- Holds an optical encoder's lamp and circuit board in line, either side of a spinning glass disc.
- Datum: the motor's rear face, on the axis; heights rearward, 90° toward the lamp.
- On that face: a boss 31.97 mm across and 2 mm high; a ring of 48 mm bore, 2 mm high; M2.5 threads at radius 20.5 mm, at 30°, 150° and 270°.
- Board: 48 mm diameter, 1.2 mm thick, underside at 14.2 mm. Holes of 2.7 mm over the threads, and of 2 mm at the same radius at 60° and 120°. Its detector hangs underneath, in line with the lamp, down to 12.4 mm.
- Lamp: 4.7 mm diameter, 5.5 mm high, at radius 13.5 mm. Two legs, 2.54 mm apart, run outward and up to the board.
- Disc: 32 mm diameter, underside at 11 mm; keep the lamp 1 mm clear.
- Hub: 12 mm across at its foot, 17 mm just under the disc.
- Room: 48.5 mm diameter. About 85 °C. 10,000 a year.

Lamp and detector must stay in line without adjustment, so one moulding locates both. PBT with 30% glass stays stiff at 85 °C.

A skirt fits round the boss with 0.13 mm of play. Three crush ribs centre the part, so that the bore needs no tight moulding tolerance. They bite 0.07 mm a side, which a usual ±0.1 mm on the moulded diameter turns into 0.02 to 0.12 mm. With a bite of only 0.02 mm they could end up 0.06 mm loose on the boss.

The deck starts at 2.2 mm, just over the boss and ring, and is 1.8 mm thick. Its 16 mm bore clears the hub.

Three 6 mm posts rise to 14.2 mm under the board. One screw through each clamps board and carrier together. Two thinner posts end in 2 mm pegs that fill the board's holes and fix its position beside the detector.

The lamp is glued in a 3.5 mm high cup with a 4.8 mm bore, open outward for its legs. The lamp's top comes to 9.5 mm, 1.5 mm below the disc.

The part in CadQuery (millimetres):

```python
"""Encoder carrier."""

import math
import cadquery as cq

FLANGE_T = 7
FRAME_L = 74
REAR_Y, REAR_T = FLANGE_T + FRAME_L, 4.5
GASKET_Y = REAR_Y + REAR_T
SPIGOT_PLAY = 0.03
GLUE_PLAY = 0.05
EASE = 0.3
MOULD_DRAFT = 1
CLEAR = {2.5: 2.9, 3: 3.4, 6: 6.6}
REAR_BOSS_D = 32
DISC_Y = 96.5
DISC_T = 1
TRACK_R, OPTICAL_GAP = 13.5, 0.4
MASK, DETECTOR = (5, 4, 0.5), (6, 5, 1.3)
BOARD_Y = DISC_Y + DISC_T + OPTICAL_GAP + MASK[2] + DETECTOR[2]
BOARD_D = 48
POST_R, POST_ANGLES, POST_D = 20.5, (30, 150, 270), 6
POST_H, POST_LEAN = BOARD_Y - GASKET_Y, 0.15
DOWEL_ANGLES, DOWEL_POST_D, DOWEL_D, DOWEL_L = (60, 120), 3.4, 2, 1.8  # moulded pegs that fill two holes of the board, beside the detector
CRUSH_R, CRUSH_BITE = 0.6, 0.07  # three ribs centre the carrier on its boss; they still bite when the moulded diameter is 0.1 over
CARRIER_LIFT, CARRIER_T, CARRIER_BORE, SKIRT_T = 2.2, 1.8, 16, 1.6
LAMP_D = 4.7
LAMP_CUP_D = 7.6
LAMP_CUP_H = 3.5
LAMP_PITCH = 2.54


def polar(radius, angle):
    return radius * math.cos(math.radians(angle)), radius * math.sin(math.radians(angle))


POSTS = [polar(POST_R, a) for a in POST_ANGLES]
DOWELS = [polar(POST_R, a) for a in DOWEL_ANGLES]


def cones(points, z, bottom_r, top_r, height):
    cone = cq.Solid.makeCone(bottom_r, top_r, height)
    return cq.Workplane(origin=(0, 0, z)).pushPoints(points).eachpoint(cone)


deck, pilot, post = CARRIER_LIFT + CARRIER_T, REAR_BOSS_D + 0.1, POST_D / 2

# skirt and feet, round the rear shield's boss
feet = (
    cq.Workplane()
    .polarArray(POST_R - post, POST_ANGLES[0], 360, len(POST_ANGLES))
    .slot2D(2 * POST_D, POST_D)
    .extrude(CARRIER_LIFT)
)
ribs = (
    cq.Workplane()
    .pushPoints([polar((REAR_BOSS_D - SPIGOT_PLAY) / 2 + CRUSH_R - CRUSH_BITE, angle) for angle in POST_ANGLES])
    .circle(CRUSH_R)
    .extrude(CARRIER_LIFT)
)
skirt = (
    cq.Workplane()
    .circle(pilot / 2 + SKIRT_T)
    .extrude(CARRIER_LIFT)
    .union(feet)
    .cut(cq.Workplane().circle(pilot / 2).extrude(CARRIER_LIFT))
    .union(ribs)
)

plate = (
    cq.Workplane(origin=(0, 0, CARRIER_LIFT))
    .circle(BOARD_D / 2)
    .circle(CARRIER_BORE / 2)
    .extrude(CARRIER_T)
)
pegs = cq.Workplane(origin=(0, 0, POST_H)).pushPoints(DOWELS).circle(DOWEL_D / 2).extrude(DOWEL_L)

carrier = (
    skirt.union(plate)
    .union(cones(POSTS, deck, post, post - POST_LEAN, POST_H - deck))
    .cut(cones(POSTS, 0, CLEAR[2.5] / 2 + POST_LEAN, CLEAR[2.5] / 2, POST_H))
    .union(cones(DOWELS, deck, DOWEL_POST_D / 2 + POST_LEAN, DOWEL_POST_D / 2, POST_H - deck))
    .union(pegs)
    .faces(">Z")
    .edges()
    .chamfer(EASE)
)

# the lamp's cup, open for its legs
cup_profile = (
    cq.Sketch()
    .circle(LAMP_CUP_D / 2)
    .circle(LAMP_D / 2 + GLUE_PLAY, mode="s")
    .push([(0, LAMP_CUP_D / 2)])
    .rect(LAMP_PITCH + 1, LAMP_CUP_D, mode="s")
    .reset()
    .clean()
)
cup = (
    cq.Workplane(origin=(0, TRACK_R, deck))
    .placeSketch(cup_profile)
    .extrude(LAMP_CUP_H, taper=MOULD_DRAFT)
)

result = carrier.union(cup)
```
